A spindle carrier in a drill head swings about this bolt and is locked by it: an M8 nut, tightened to 5 N m, pulls the carrier up with 3.3 kN. Measured from the carrier's top face, the bolt is fixed in a 10 mm hole from 25 to 12 mm below, in a 16 mm recess; two 10 x 13 x 16 mm needle cages run directly on it from 11 mm below to 21 mm above, a guide bush of 8.03 mm bore rests on a shoulder at 21.8 mm and ends at 36 mm, and the nut sits between 42 and 48.8 mm. The needles turn at up to 3,000 rpm and must be greased from below through an M6 nipple; 1,600 bolts a year.

Needles running straight on the bolt need a hard, ground raceway, while the thread has to stay tough. I choose 16MnCr5, case-hardened to 60 HRC only between the threads.

The raceway is 9.99 mm. Below it the seat grows to 10.02 mm, a 0.02 mm press fit that keeps the bolt from turning with the nut. A 15 mm head under the carrier takes the pull, so the press fit doesn't have to. Above the shoulder a 7.99 mm neck carries the bush, followed by M8 up to 50 mm. The thread sees 3,300 / 36.6 mm² = 90 MPa.

Grease enters at the tapped head and rises through a 5 mm bore, which leaves a 2.5 mm wall, and 2.3 mm at the grinding relief next to the head. It leaves by a 1.5 mm cross hole 5.25 mm above the carrier's face, where the two cages meet. The bore stops there, so neck and thread stay solid.

CAD program (CadQuery, mm):

```python
"""Pivot bolt. Pressed into the carrier; the needles run on its shank, which is drilled for their grease."""

import cadquery as cq

shim_t = 1
gear_needles = (10, 13, 16)
tight = 0.01
slip = 0.01
relief_w, relief_depth = 1.1, 0.2  # grinding relief at shoulders
pitches = {5: 0.8, 6: 1, 8: 1.25}
nipple_d = 6
nipple_tap = 7.5
cover_top = 37
pot_h = 26
pocket_depth = 12
head_z = 1 - pot_h
pinion_z = shim_t - pocket_depth
idler_top = 21.5
idler_float = 0.3
bolt_d, bolt_top, head_d, head_h = 8, 50, 15, 8
pivot_d = gear_needles[0]
pivot_seat_d = gear_needles[0] + 2 * tight
feed_d, feed_z = 1.5, (pinion_z + idler_top) / 2  # grease from a nipple in the bolt's head comes out between the needle cages
bush_z, bush_top = idler_top + idler_float, cover_top - 1

foot, journal, neck, core = head_z - head_h, pivot_d - slip, bolt_d - slip, nipple_d - pitches[nipple_d]
relief_r = pivot_seat_d / 2 - relief_depth

bolt = (
    cq.Workplane("XZ")
    .polyline([
        # grease bore and nipple thread
        (0, feed_z + 0.3 * core),
        (core / 2, feed_z),
        (core / 2, foot + nipple_tap),
        (nipple_d / 2, foot + nipple_tap),
        (nipple_d / 2, foot),
        # head
        (head_d / 2 - 1, foot),
        (head_d / 2, foot + 1),
        (head_d / 2, head_z),
        # grinding relief and press seat
        (relief_r, head_z),
        (relief_r, head_z + relief_w),
        (pivot_seat_d / 2, head_z + relief_w),
        (pivot_seat_d / 2, -pocket_depth),
        # journal
        (journal / 2, -pocket_depth),
        (journal / 2, bush_z - 0.3),
        (journal / 2 - 0.3, bush_z),
        # neck and bolt end
        (neck / 2, bush_z),
        (neck / 2, bush_top),
        (bolt_d / 2, bush_top),
        (bolt_d / 2, bolt_top - 0.8),
        (bolt_d / 2 - 0.8, bolt_top),
        (0, bolt_top),
    ])
    .close()
    .revolve(360, (0, 0, 0), (0, 1, 0))
)

feed = cq.Workplane("YZ", origin=(0, 0, feed_z)).circle(feed_d / 2).extrude(pivot_d / 2)

result = bolt.cut(feed)
```
